Until a ball screw nut is fitted, something must fill its bore so that the loose balls stay in; the fitter then sets it against the screw's thread, and the screw pushes it out as it winds in. The balls leave a 28.49 mm circle free, the nut is 71.6 mm long, and the screw has a 28.3 mm root and a plain end 25 mm in diameter and 95 mm long. Outside each end of the nut a clip of 2.2 mm wire grips from the side, with two jaws of 13.06 mm inside radius that bear from 39° to 116° either side of its loop, and must not slip lengthwise under the nut's 10 N weight; 3,000 a year.

Bright aluminium bar of 28 mm already has the right outside: 0.49 mm under the circle inside the balls and 0.3 mm under the screw's root. The drawn surface stays as it is, and only the ends, the bore and the clip seats are machined.

The bore is 25.2 mm wide and 98 mm deep, so the screw's plain end goes in fully and the rim meets the thread. The total length is 102 mm, which leaves a 4 mm closed end. Both ends are chamfered by 0.5 mm to pass the balls.

Each clip has a pair of square-walled seats, 2.3 mm wide and 0.9 mm deep. Square walls stop the wire from riding out when the nut pushes along the arbor. One pair lies in the closed end. The other lies over the bore, where only 0.5 mm of wall remains; the clips load it lightly.

The part in build123d (millimetres):

```python
"""Arbor."""

from math import asin, degrees
from build123d import *
from build123d.topology import SkipClean

edge_break = 0.3
arbor_d = 28  # 0.3 under the screw's root
arbor_len = 102
arbor_chamfer = 0.5
arbor_bore_d = 25.2  # slips over a screw end of 25 x 95
arbor_bore_depth = 98
seat_w = 2.3  # a square-walled groove under each jaw of a clip
seat_depth = 0.9
seat_end_r = 6
wire_d = 2.2
clip_pinch = 0.04  # each jaw into its seat
clip_loop_r = 7.3
clip_bend_r = 4.5
clip_grip_to = 116  # degrees from the loop; the throat passes the seats without setting the wire
clip_front = 2.4  # from the arbor's ends
clip_rear = 13
clip_grip_r = arbor_d / 2 - seat_depth + wire_d / 2 - clip_pinch
clip_grip_from = degrees(asin((clip_loop_r + clip_bend_r) / (clip_grip_r + clip_bend_r)))
seat_path_r = arbor_d / 2 - seat_depth + seat_end_r

with BuildPart() as arbor:
    Cylinder(arbor_d / 2, arbor_len, align=(Align.CENTER, Align.CENTER, Align.MAX))
    chamfer(arbor.edges().filter_by(GeomType.CIRCLE), arbor_chamfer)
    CounterSinkHole(arbor_bore_d / 2, arbor_bore_d / 2 + edge_break, arbor_bore_depth, counter_sink_angle=90)
    with BuildSketch(Plane.XY.offset(-clip_rear), Plane.XY.offset(clip_front - arbor_len)):
        Circle(arbor_d)
        Circle(arbor_d / 2, mode=Mode.SUBTRACT)
        SlotArc(CenterArc((0, 0), seat_path_r, clip_grip_from, clip_grip_to - clip_grip_from), 2 * seat_end_r)
        mirror(about=Plane.XZ)
    with SkipClean():  # the band under each clip stays a face of its own
        extrude(amount=seat_w / 2, both=True, clean=False, mode=Mode.SUBTRACT)

result = arbor.part
```
